At the top of a toy helicopter's mast, a hub carries the upper rotor and its stabiliser bar and turns clockwise with 4 mN m. Measure from the blade holder's pivot: the steel shaft is 1.5 mm across up to 2.0 mm, then narrows to a knurled 1.3 mm neck that ends at 5.8 mm, and this end must set the rotor's height. A tube that turns the other way ends at -5.1 mm. The holder rocks 12° each way in cradles 2.0 mm wide that reach 4.7 mm from the mast, round a window 4.8 x 5.6 mm. The bar, which leads the blades by 42°, rocks 18° each way at 11.5 mm on a 1.0 mm steel pin, knurled in the middle. Its eye is 3 mm thick with an opening about 4.7 mm across, and its rim should stop against the hub. Volume is 500,000 a year.

Since the shaft ends below the stabiliser bar, the bore can be blind, and its floor at 5.8 mm sets the rotor's height when the hub is pressed on. The bore follows the shaft: 1.48 mm, then 1.28 mm on the knurled neck, each 0.02 mm tight. Below the pivot it widens with draft and a lead-in.

The solid top leaves room for a through pin. It sits in a 0.98 mm hole across a 4.5 mm ball, and the bar rocks on its ends. Above and below the ball, the 3.6 mm post stops the eye's rim at 18°.

Two 1.8 mm trunnions, reaching 4.6 mm from the mast, carry the holder. The foot ends at -4.6 mm, 0.5 mm clear of the tube. Acetal gives smooth pivots, and side cores form the holes. A small swelling at 7 mm has a 1 mm cross hole.

CAD program (build123d, mm):

```python
"""Upper hub."""

from math import radians, tan
from build123d import *

PLAY = 0.2  # across a moulded running fit
KNURL_PRESS = 0.02
CRUSH, CRUSH_RIBS, CRUSH_PLAY = 0.1, (6, 0.2), 0.04  # in the lower hub, the tube is pressed into half-round ribs: interference, number and width, least play between them
STRAIGHT_SEAT = 2.5  # the lower hub's ribs run straight this far to each side of the middle of its seat
POST_DRAFT = 0.6
RISE = 11.5  # from a holder's pivot to its flybar's
PHASE = 42  # a flybar leads its blades by this angle
HUB_D, HUB_BALL, HUB_SWELL, COLLAR_D, COLLAR_T = 3.6, 4.5, 4.2, 4.1, 1.3
LOWER_HUB_ENDS, UPPER_HUB_ENDS = (-4.2, 14.5), (-4.6, 14)
HUB_GRIP_Z = 5  # the middle of the lower hub's seat on the tube
NECK_Z, SHAFT_TOP_Z = 2, 5.8  # in the upper hub: where the shaft's neck begins, and the floor on which it stops
CROSS_HOLE_Z, CROSS_HOLE_D = 7, 1
TRUNNION_D, TRUNNION_X, GIRDLE_T = 1.8, 4.6, 2.2
JOURNAL_D = 1.6
JOURNAL_Y = 3.4
PIN_D = 1
TUBE_D = 2
SHAFT_D = 1.5
SHAFT_NECK_D = 1.3
ON_END = (Align.CENTER, Align.CENTER, Align.MIN)


def hub_bore(hand):
    """Radius and height along a hub's bore, from its lead-in on. The lower hub's has draft from the middle of its ribs to both ends.
    The upper hub's has draft, grips the shaft, steps down to its neck and ends blind."""
    slope = tan(radians(POST_DRAFT))
    if hand > 0:
        (foot, top), seat, low = LOWER_HUB_ENDS, (TUBE_D + CRUSH_PLAY) / 2, HUB_GRIP_Z
        upper = [(seat + (top - low) * slope, top)]
    else:
        foot, seat, neck, low = UPPER_HUB_ENDS[0], (SHAFT_D - KNURL_PRESS) / 2, (SHAFT_NECK_D - KNURL_PRESS) / 2, 0
        upper = [(seat, NECK_Z + PLAY), (neck, NECK_Z + 2.5 * PLAY), (neck, SHAFT_TOP_Z)]
    mouth = seat + (low - foot) * slope
    return [(mouth + 0.12, foot), (mouth, foot + 0.3), (seat, low), *upper]


def crush_ribs(low, high, d=TUBE_D):
    """Straight ribs in a drafted bore. They flatten as the tube enters, so that they grip over the whole scatter of the sizes and don't split the hub."""
    count, wide = CRUSH_RIBS
    with BuildPart() as ribs:
        with Locations((0, 0, low)):
            with PolarLocations((d - CRUSH + wide) / 2, count):
                Cylinder(wide / 2, high - low, align=ON_END)
        chamfer(ribs.edges().filter_by(GeomType.CIRCLE), wide / 3)
    return ribs.part


def axle(d, reach):
    """Two stubs along x, with a lead-in at each end."""
    with BuildPart() as stubs:
        Cylinder(d / 2, 2 * reach, rotation=(0, 90, 0))
        chamfer(stubs.edges().filter_by(GeomType.CIRCLE), 0.2)
    return stubs.part


def hub(foot, top, hand):
    """A post on the mast with a girdle and two trunnions for the holder, and a ball on which the flybar rocks about y:
    the lower one on two journals, the upper one on a pin. Above and below the ball the post is the flybar's stop."""
    with BuildPart() as part:
        with Locations((0, 0, foot)):
            Cylinder(HUB_D / 2, top - foot, align=ON_END)
            if hand > 0:
                Cylinder(COLLAR_D / 2, COLLAR_T, align=ON_END)
        Cylinder(HUB_BALL / 2, GIRDLE_T)
        add(axle(TRUNNION_D, TRUNNION_X), rotation=(0, 0, -hand * PHASE))
        with Locations((0, 0, RISE)):
            Sphere(HUB_BALL / 2)
            if hand > 0:
                add(axle(JOURNAL_D, JOURNAL_Y), rotation=(0, 0, 90))
        if hand < 0:
            with Locations((0, 0, CROSS_HOLE_Z)):
                Sphere(HUB_SWELL / 2)
            for z, d in ((RISE, PIN_D - KNURL_PRESS), (CROSS_HOLE_Z, CROSS_HOLE_D)):
                with Locations(Plane.XZ.shift_origin((0, 0, z))):
                    Cylinder(d / 2, 2 * HUB_BALL, mode=Mode.SUBTRACT)
        with BuildSketch(Plane.XZ):
            bore = hub_bore(hand)
            Polygon((0, foot), *bore, (0, bore[-1][1]), align=None)
        revolve(axis=Axis.Z, mode=Mode.SUBTRACT)
        if hand > 0:
            add(crush_ribs(HUB_GRIP_Z - STRAIGHT_SEAT, HUB_GRIP_Z + STRAIGHT_SEAT))
    return part.part


result = hub(*UPPER_HUB_ENDS, -1)
```
